A yoke that tilts heavy rolls hangs between two steel legs. At the foot of each leg this part holds the bearing bush in which the yoke's journal turns.

Datum: the leg's inner face. Inboard is toward the yoke.

- Leg: plate 15 mm thick, 110 mm wide at its rounded foot, centred on the tilt axis.
- Journal: 40 mm in diameter. Bush: 50 mm outside, 58 mm long behind a flange of 62 × 4 mm, with a 5 mm grease hole through its wall 15 mm behind the flange. The flange's back must lie 30 mm inboard of the datum.
- The journal's head sits 33 mm outboard of the datum.
- Load: up to 18 kN, square to the axis. Motion: 90 degrees, slowly, many times a shift.
- The bush needs regrease from outside.
- The bushes of both legs must lie in line.
- 60 a year.

A 15 mm leg is far too thin to seat a 58 mm bush, so the leg carries a turned ring 60 mm long. It reaches 30 mm inboard to back the flange and ends 3 mm short of the journal's head. The full bush keeps the pressure down to about 7 MPa, which suits slow, greased tilting.

Outside, the ring measures 80 mm. That gives a 15 mm wall, thick enough to hold a pressed bush round and to take an M6 grease nipple with 8 mm of thread. A 5 mm way runs on from there to the bush. The nipple stands halfway along the inboard part, 15 mm from the leg, where a grease gun can reach it. In the leg's foot, 15 mm of plate remains round the ring.

Heavy S355 tube is turned to shape and welded into the leg. The 50 mm seat is bored afterwards, in line with its opposite, because welding moves both.

The part in CadQuery (millimetres):

```python
"""Tilt boss. z = 0 is its inboard end, 30 mm inboard of the leg's inner face; z runs outboard."""

import cadquery as cq

LEAD = 1
NIPPLE_THREAD = 6
NIPPLE_DEPTH = 8
GREASE_WAY = 5
TILT_BOSS_D = 80
TILT_BOSS_L = 60
TILT_BUSH_D = 50
TILT_NIPPLE = 15

boss = (
    cq.Workplane("XY")
    .circle(TILT_BOSS_D / 2)
    .circle(TILT_BUSH_D / 2)
    .extrude(TILT_BOSS_L)
    .faces("|Z")
    .edges()
    .chamfer(LEAD)
)

grease_way = (
    cq.Workplane("YZ", origin=(0, 0, TILT_NIPPLE))
    .circle(GREASE_WAY / 2)
    .extrude(TILT_BOSS_D / 2 + 2)
)
nipple_thread = (
    cq.Workplane("YZ", origin=(TILT_BOSS_D / 2 - NIPPLE_DEPTH, 0, TILT_NIPPLE))
    .circle(NIPPLE_THREAD / 2)
    .extrude(NIPPLE_DEPTH + 2)
)

result = boss.cut(grease_way).cut(nipple_thread)
```
